Design the ring that seats a power chuck on an ISO 702-1 A2-6 spindle; 3,000 a year. Take the spindle's face as datum, forward positive.
- Spindle: taper 106.375 at the face, 7.125° a side, nose 14 long; one drive button of 19.05 on the 133.4 circle, 30° anticlockwise from the nearest M12 bolt, seen from the front.
- Chuck: recess 170 H6, 5 deep, with three M6 threads, 12 deep, on 150, midway between the jaws. Six M12 bolts clamp chuck, ring and spindle together on 133.4, 15° either side of those midway lines.
- Inside the chuck, a ring 114 across and a nut 68 across move back together. They must be stopped 3 behind the floor of the chuck's recess, and must never touch the spindle nose.

The 24 kg chuck runs at 4,500 rpm to G6.3 and should sit within 25 of the spindle face. Coolant gets everywhere. The fit must survive repeated mounting.

Repeated mounting wears a soft taper, so this is a forged 42CrMo4 ring, turned, drilled and hardened, with taper, faces and outside ground.

Its thickness comes from the nose. The moving parts stop 3 behind the recess floor, so at 20 thick they end 17 ahead of the spindle face, 3 clear of the 14 nose. The stop is a recess 115 across and 3 deep in the front, with an R0.8 corner.

The outside is 169.99, a close fit in the chuck. Three M6 screws, heads sunk 10, hold the ring on the chuck while it is off the lathe; the six M12 bolts carry the load, through holes 13 across.

One button needs one pocket, 19.5 across and 8.5 deep. Alone it would remove 20 g at radius 66.7, or 1,330 g mm, several times what G6.3 allows for the whole chuck. I cut three at 120°, which balance each other, and any of them takes the button.

CAD program (CadQuery, mm):

```python
"""Adapter. z points forward from its front face, so the spindle's face is at z = -20."""

from math import cos, radians, sin, tan
import cadquery as cq

EDGE = 0.5
CHAMFER = 1
JAW_ANGLES = (0, 120, 240)
BETWEEN_JAWS = [a + 60 for a in JAW_ANGLES]
PAIRS = [a + side for a in BETWEEN_JAWS for side in (-15, 15)]
RECESS_D = 170
MOUNT_CIRCLE = 133.4
M12_CLEAR = 13
POCKET_R = 0.8
SKIRT_BORE = 114
STOP_D, STOP_L = SKIRT_BORE + 1, 3  # the ring ends the stroke in this recess of the adapter
ADAPTER_D, ADAPTER_T = RECESS_D - 0.01, 20  # keeps the spindle's nose clear of the draw nut at full stroke
TAPER_D, TAPER_ANGLE = 106.375, 7.125
BUTTON_D, BUTTON_DEPTH = 19.5, 8.5
BUTTON_ANGLES = [a + 15 for a in JAW_ANGLES]  # three like pockets keep the adapter in balance
ADAPTER_CIRCLE = 150
ADAPTER_CLEAR, ADAPTER_CBORE, ADAPTER_SINK = 6.6, 11, 10


def on_circle(d, angles):
    return [(d / 2 * cos(radians(a)), d / 2 * sin(radians(a))) for a in angles]


def taper_radius(z):
    return TAPER_D / 2 - (z + ADAPTER_T) * tan(radians(TAPER_ANGLE))


def rims(part, d):
    """The round edges of one diameter."""
    return part.edges("%CIRCLE").filter(lambda e: abs(2 * e.radius() - d) < 1e-4)


adapter = cq.Workplane("XY").circle(ADAPTER_D / 2).extrude(-ADAPTER_T)
adapter = rims(adapter, ADAPTER_D).chamfer(CHAMFER)

taper = cq.Solid.makeCone(TAPER_D / 2, taper_radius(0), ADAPTER_T, pnt=cq.Vector(0, 0, -ADAPTER_T))
adapter = adapter.cut(cq.Workplane(obj=taper))
adapter = rims(adapter, TAPER_D).chamfer(CHAMFER)

adapter = adapter.faces(">Z").workplane(origin=(0, 0, 0)).hole(STOP_D, STOP_L)
adapter = rims(adapter, STOP_D).edges("<Z").fillet(POCKET_R)

adapter = (
    adapter.faces(">Z").workplane(origin=(0, 0, 0))
    .pushPoints(on_circle(MOUNT_CIRCLE, PAIRS))
    .hole(M12_CLEAR)
)
adapter = (
    adapter.faces("<Z").workplane(origin=(0, 0, 0))
    .pushPoints(on_circle(ADAPTER_CIRCLE, BETWEEN_JAWS))
    .cboreHole(ADAPTER_CLEAR, ADAPTER_CBORE, ADAPTER_SINK)
)
adapter = (
    adapter.faces("<Z").workplane(origin=(0, 0, 0))
    .pushPoints(on_circle(MOUNT_CIRCLE, BUTTON_ANGLES))  # any of them takes the spindle's drive button
    .hole(BUTTON_D, BUTTON_DEPTH)
)
adapter = rims(adapter, BUTTON_D).edges("<Z").chamfer(EDGE)
adapter = rims(adapter, BUTTON_D).edges(">Z").fillet(CHAMFER)

result = adapter
```
